- Work surface of a dental cabinet; it closes the drawer case and carries a tower, an alcove and a tray post. 100 a year.
- Datum: left side of the case (x) and rear edge (y, forward).
- Fronts below: y 440 from x 30 to 470, curving 26 forward at x 250 and 4 back at x 90 and 410; y 320 from x 500 to 800.
- Tongues 6 long from below: x 0–30 and 470–500, y 16–400; x 778–800, y 16–280.
- Tongues 6 long from above: x 8–26, y 16–265; x 478–500 and 778–800, y 16–270.
- 8 mm dowels pass through at x 17, 489, 789; y 60 and 240.
- A 6 mm wall stands on top: half-round, outer radius 222 about (252, 232), with straight ends 56 long.
- A 12.7 mm post passes through at (78, 318) into a socket below, held by three 3 mm screws on a 40 mm circle.
- A lock bolt, 14 x 3, reaches 5 mm down into the board at (639, 296).
- Load 20 kg, plus about 75 N sideways from the post. Indoor humidity 30 to 75 %.

The board has to take joints on both faces, sometimes back to back. I make it 20 mm thick, so that two 6 mm mortises still leave 8 mm between them. That thin web lies only over the case sides, where the board is supported.

It is solid oak, glued up from strips and routed. The outline follows the fronts below with a 14 mm overhang, giving 828 x 480 mm overall. A thumbnail mould with a 2 mm quirk runs round the front and ends; the rear edge stays plain.

The mortises run 8 mm past each end of the tongues, so their 4 mm corner radii never touch the wood that enters. The wall's groove is 6.6 mm wide and 6 mm deep. The post's hole is 12.8 mm and goes right through, so the post can sink into the case and free the arms. The bolt's mortise is 28 x 6 mm, which forgives a door that hangs a little to one side.

CAD program (CadQuery, mm):

```python
"""Worktop. x runs from the left side of the case, y from the rear edge (negative toward the front), z up from the underside."""

import cadquery as cq

WIDTH, BAY = 800, 500  # the whole case, and its deep left part
DEPTH, BAY_DEPTH, TOWER_DEPTH = 320, 440, 310
BOARD, OVERHANG, QUIRK, NOSE = 20, 14, 2, 8  # shelves and their edge mould
SIDE = 22
BAY_SIDE = 30
RAIL = 18
OPENING, BAY_OPENING = WIDTH - SIDE - BAY, BAY - 2 * BAY_SIDE
TOWER_X = BAY - SIDE
COLUMN_X, BAY_X = BAY + OPENING / 2, BAY / 2  # centre lines
SERPENTINE = (4, -26)
QUARTER = 160
HOUSING = 6
SHOULDER = 16
CORNER = 4
FIT = 0.1
PLY = 6
FRONT_SHOULDER = 40  # a side's tongues start this far behind its front edge
DOWEL_D = 8
DOWEL_X = (17, BAY - SIDE / 2, WIDTH - SIDE / 2)
DOWEL_Y = (-60, -240)
DOWELS = [(x, y) for x in DOWEL_X for y in DOWEL_Y]
FRAME_T = 18
LOCK_T = 8
BOLT_W = 14
THROW = 6
ALCOVE_X = 8
ALCOVE_DEPTH = 305
WALL_R, WALL_AT, WALL_LEG = 222, (252, -232), 56  # outer radius, centre, straight ends
POST_D = 12.7
POST_AT = (78, -318)
FLANGE_PCD = 40


def pocket(x0, x1, y0, y1, z0, z1, radius=CORNER):
    return (
        cq.Workplane("XY", origin=((x0 + x1) / 2, (y0 + y1) / 2, z0))
        .box(x1 - x0, y1 - y0, z1 - z0, centered=(True, True, False))
        .edges("|Z")
        .fillet(radius)
    )


def wave(middle, y, shape):
    """A shaped front across the bay's opening, from left to right."""
    half = BAY_OPENING / 2
    points = [(-half, 0), (-QUARTER, shape[0]), (0, shape[1]), (QUARTER, shape[0]), (half, 0)]
    return [(middle + u, y + v) for u, v in points]


def shelf_outline(shape):
    left, step, right, far, near = -OVERHANG, BAY + OVERHANG, WIDTH + OVERHANG, -BAY_DEPTH - OVERHANG, -DEPTH - OVERHANG
    return (
        cq.Workplane("XY")
        .moveTo(left, 0)
        .lineTo(left, far + 24)
        .tangentArcPoint((left + 24, far), relative=False)
        .lineTo(BAY_SIDE, far)
        .spline(wave(BAY_X, far, shape)[1:], tangents=[(1, 0)] * 5, includeCurrent=True)
        .lineTo(step - 24, far)
        .tangentArcPoint((step, far + 24), relative=False)
        .lineTo(step, near - 30)
        .tangentArcPoint((step + 30, near), relative=False)
        .lineTo(right - 12, near)
        .tangentArcPoint((right, near + 12), relative=False)
        .lineTo(right, 0)
        .close()
    )


def moulded(outline):
    """A board with a quirked thumbnail mould on all but its back edge."""
    return (
        outline.extrude(BOARD - QUIRK)
        .faces(">Z").edges("not >Y").fillet(NOSE)
        .faces("<Z").edges("not >Y").fillet(NOSE - 3)
        .faces(">Z").extrude(QUIRK)
    )


def under(x, thickness, depth):
    return x, x + thickness, FRONT_SHOULDER - SHOULDER / 2 - depth, -SHOULDER / 2


CASE_TIER = [under(0, BAY_SIDE, BAY_DEPTH), under(BAY - BAY_SIDE, BAY_SIDE, BAY_DEPTH), under(WIDTH - SIDE, SIDE, DEPTH)]
ALCOVE_TIER = [under(ALCOVE_X, RAIL, ALCOVE_DEPTH)]
TOWER_TIER = [under(TOWER_X, SIDE, TOWER_DEPTH), under(WIDTH - SIDE, SIDE, TOWER_DEPTH)]


def wall_groove(leg, width):
    """The alcove wall's groove, with round ends."""
    (x, y), r = WALL_AT, WALL_R - PLY / 2
    outer, inner, end = r + width / 2, r - width / 2, y - leg
    return (
        cq.Workplane("XY", origin=(0, 0, BOARD - HOUSING))
        .moveTo(x - outer, end)
        .lineTo(x - outer, y)
        .threePointArc((x, y + outer), (x + outer, y))
        .lineTo(x + outer, end)
        .threePointArc((x + r, end - width / 2), (x + inner, end))
        .lineTo(x + inner, y)
        .threePointArc((x, y + inner), (x - inner, y))
        .lineTo(x - inner, end)
        .threePointArc((x - r, end - width / 2), (x - outer, end))
        .close()
        .extrude(HOUSING)
    )


board = moulded(shelf_outline(SERPENTINE))

# mortises for what meets the board above and below
for mortises, z in ((ALCOVE_TIER + TOWER_TIER, BOARD - HOUSING), (CASE_TIER, 0)):
    for x0, x1, y0, y1 in mortises:
        board = board.cut(pocket(x0 - FIT / 2, x1 + FIT / 2, y0 - FIT / 2, y1 + FIT / 2, z, z + HOUSING))

board = board.cut(cq.Workplane("XY").pushPoints(DOWELS).circle(DOWEL_D / 2).extrude(BOARD))

# the wall's groove, the post's hole, and pilot holes for the screws of the socket below
board = board.cut(wall_groove(WALL_LEG + 2, PLY + 0.6))
post = cq.Workplane("XY", origin=(*POST_AT, 0))
board = board.cut(post.circle((POST_D + FIT) / 2).extrude(BOARD))
screws = cq.Workplane("XY", origin=(*POST_AT, 0)).polarArray(FLANGE_PCD / 2, 60, 360, 3)
board = board.cut(screws.circle(2.1 / 2).extrude(13.5))

y = FRAME_T - TOWER_DEPTH - LOCK_T / 2
bolt = cq.Workplane("XY", origin=(COLUMN_X, y, BOARD - THROW)).slot2D(2 * BOLT_W, 6).extrude(THROW)
board = board.cut(bolt)  # takes the lock's bolt

result = board
```
